- A gear that stands still in a toy car. The bevel on the car body's neck rolls round it, so the body turns as it swings.
- Datum: where the two axes cross, at 90°; distances along this gear's axis, in mm.
- Mate: 15 teeth, module 1.25, 20°. A quarter turn of the mate must take 96.4° of swing.
- Nine wires bend through the crossing; stay 4 mm away from it.
- A drum turns on this piece from 11.4 to 21. Its bore is 10.2, widening inward by 0.6° a side.
- Plastic case: holds the piece from 21.2 to 30.4 without play. A 2.6 x 18 tapping screw along the axis pulls it in.
- Torque when a child forces the body: 0.7 N m. Tooth load about 100 N.
- It may be put in either way round, and the timing must still be right.
- 100,000 a year.

The ratio settles the teeth: 15 x 90 / 96.4 = 14. An even number also means that half a turn brings a tooth where a tooth was, so a stem with two equal flats gives the same timing both ways in.

Gear, drum bearing and anchor are one moulding in PA6-GF30, for the 100 N on small teeth and a stem that must not creep loose. The teeth start 6 mm from the crossing, clear of the wires, and the gear's back is at 11.3, just short of the drum's wall.

The stem is 10 mm round and tapers 0.6° a side, like the drum's bore, so the clearance stays even and the screw wedges it into the case. Its flats are 6.6 mm apart. At 0.7 N m their edges see about 8 MPa.

The screw's head seats inside the stem, 18.4 mm from the crossing, out of the wires' way. Two small dots on the toothed end show the timing.

CAD program (FreeCAD, mm):

```python
"""Fixed bevel."""

import math

import FreeCAD as App
import Part
from FreeCAD import Vector

WALL = 1.6
BORE_DRAFT = 0.6
GAP = 0.2  # end float, and the gap between mouldings that only pass each other
SCREW_CLEAR = 2.9
WELL_D = 5.6
FIXED_TEETH, NECK_TEETH = 14, 15
CASE_D = 32
BEVEL_MODULE = 1.25
MOTOR_FACE = CASE_D - WALL
TRUNNION_END = 21
STEM, STEM_FLATS, STEM_SEAT = 10, 6.6, 18.4  # fixed bevel
BEVEL_FACE = 4.6
BEVEL_BACK = 11.3
FIXED_R = 9.5

ORIGIN, AXIS = Vector(0, 0, 0), Vector(0, 0, 1)


def holes(spots, d, mouth, floor, draft=0):
    """Cored holes from mouth to floor, d across at the floor."""
    height, way = abs(floor - mouth), Vector(0, 0, 1 if floor > mouth else -1)
    grown = d / 2 + height * math.tan(math.radians(draft))
    places = [Vector(x, y, mouth) for x, y in spots]
    if draft:
        return [Part.makeCone(grown, d / 2, height, p, way) for p in places]
    return [Part.makeCylinder(d / 2, height, p, way) for p in places]


def turned(*outline):
    """A solid of revolution about z, from (radius, z) corners."""
    points = [Vector(r, 0, z) for r, z in outline]
    return Part.Face(Part.makePolygon(points + points[:1])).revolve(ORIGIN, AXIS, 360)


def across(outline, reach=100):
    """A (y, z) outline drawn out to both sides along x."""
    points = [Vector(-reach, y, z) for y, z in outline]
    return Part.Face(Part.makePolygon(points + points[:1])).extrude(Vector(2 * reach, 0, 0))


def tooth(teeth, module, shift, backlash):
    """One flank of an involute tooth of 20 degrees, from root to tip: (radius, half angle)."""
    pitch, pressure = teeth * module / 2, math.radians(20)
    base, root = pitch * math.cos(pressure), pitch + module * (shift - 1.25)
    tip = pitch + module * (shift + (0.9 if shift > 0 else 1))

    def involute(r):
        a = math.acos(min(base / r, 1))
        return math.tan(a) - a

    half = (module * (math.pi / 2 + 2 * shift * math.tan(pressure)) - backlash) / (2 * pitch) + involute(pitch)
    start = max(base, root)
    radii = [root] * (start > root + 0.05) + [start if start > root + 0.05 else root, (start + tip) / 2, tip]
    return [(r, math.degrees(half - involute(r))) for r in radii]


def bevel_teeth(teeth, mate, outside):
    """Straight bevel teeth on their root cone, with the apex at the origin and the axis along z."""
    cone, reach = math.atan2(teeth, mate), math.hypot(teeth, mate) * BEVEL_MODULE / 2
    virtual = teeth / math.cos(cone)
    flank = tooth(virtual, BEVEL_MODULE, 0, 0.07 * BEVEL_MODULE)[-3:]
    flank = [(flank[0][0] - 1.2, flank[0][1]), *flank]

    def section(scale):
        def spot(r, a):
            rise = r * math.cos(math.radians(a)) - virtual * BEVEL_MODULE / 2
            return Vector(reach * math.sin(cone) + rise * math.cos(cone),
                          r * math.sin(math.radians(a)),
                          reach * math.cos(cone) - rise * math.sin(cone)) * scale

        left, right = ([spot(r, side * a) for r, a in flank] for side in (1, -1))
        return Part.Wire([
            Part.makeLine(left[0], left[1]),
            Part.Arc(left[1], left[2], left[3]).toShape(),
            Part.makeLine(left[3], right[3]),
            Part.Arc(right[3], right[2], right[1]).toShape(),
            Part.makeLine(right[1], right[0]),
            Part.makeLine(right[0], left[0]),
        ])

    root = math.tan(cone - math.atan(1.25 * BEVEL_MODULE / reach))
    toe, heel = (reach - BEVEL_FACE) * math.cos(cone), (mate / 2 + 0.85) * BEVEL_MODULE
    one = Part.makeLoft([section(0.5), section(1.4)], True, True)
    gear = turned((0, 0), (heel * root, heel), (outside + 1, heel), (outside + 1, BEVEL_BACK + 1), (0, BEVEL_BACK + 1))
    gear = gear.multiFuse([one.rotated(ORIGIN, AXIS, i * 360 / teeth) for i in range(teeth)])
    return gear.common(turned((0, toe), (outside, toe), (outside + 0.1, BEVEL_BACK), (0, BEVEL_BACK)))


def make_fixed_bevel():
    """Pressed and screwed into the near case; the drum turns on its stem, and the neck's bevel rolls round it..
    With an even number of teeth, both ways in of its two flats give the same timing."""
    start, slope = TRUNNION_END + GAP, math.tan(math.radians(BORE_DRAFT))

    def taper(d, root):
        return [(d / 2 - (z - start) * slope - lead, z)
                for z, lead in ((root, 0), (MOTOR_FACE - 0.5, 0), (MOTOR_FACE, 0.5))]

    bevel = bevel_teeth(FIXED_TEETH, NECK_TEETH, FIXED_R)
    stem = turned((0, BEVEL_BACK), *taper(STEM, BEVEL_BACK), (0, MOTOR_FACE))
    stem = stem.rotated(ORIGIN, AXIS, 90)  # the seam lies where a flat is cut
    bevel = bevel.fuse(stem).removeSplitter()
    flat = across([*taper(STEM_FLATS, start), (STEM, MOTOR_FACE), (STEM, start)])
    bevel = bevel.cut([flat, flat.mirror(ORIGIN, Vector(0, 1, 0))])
    bevel = bevel.cut(holes([(0, 0)], WELL_D - 0.4, 0, STEM_SEAT, BORE_DRAFT))
    bevel = bevel.cut(holes([(0, 0)], SCREW_CLEAR, MOTOR_FACE, STEM_SEAT, BORE_DRAFT))
    toe = min(v.Z for v in bevel.Vertexes)
    dots = holes([(0, side * (WELL_D / 2 + 0.8)) for side in (1, -1)], 0.8, toe, toe + 0.3)  # timing dots, toward the neck
    return bevel.cut(dots).removeSplitter()


result = make_fixed_bevel()
Part.show(result)
```
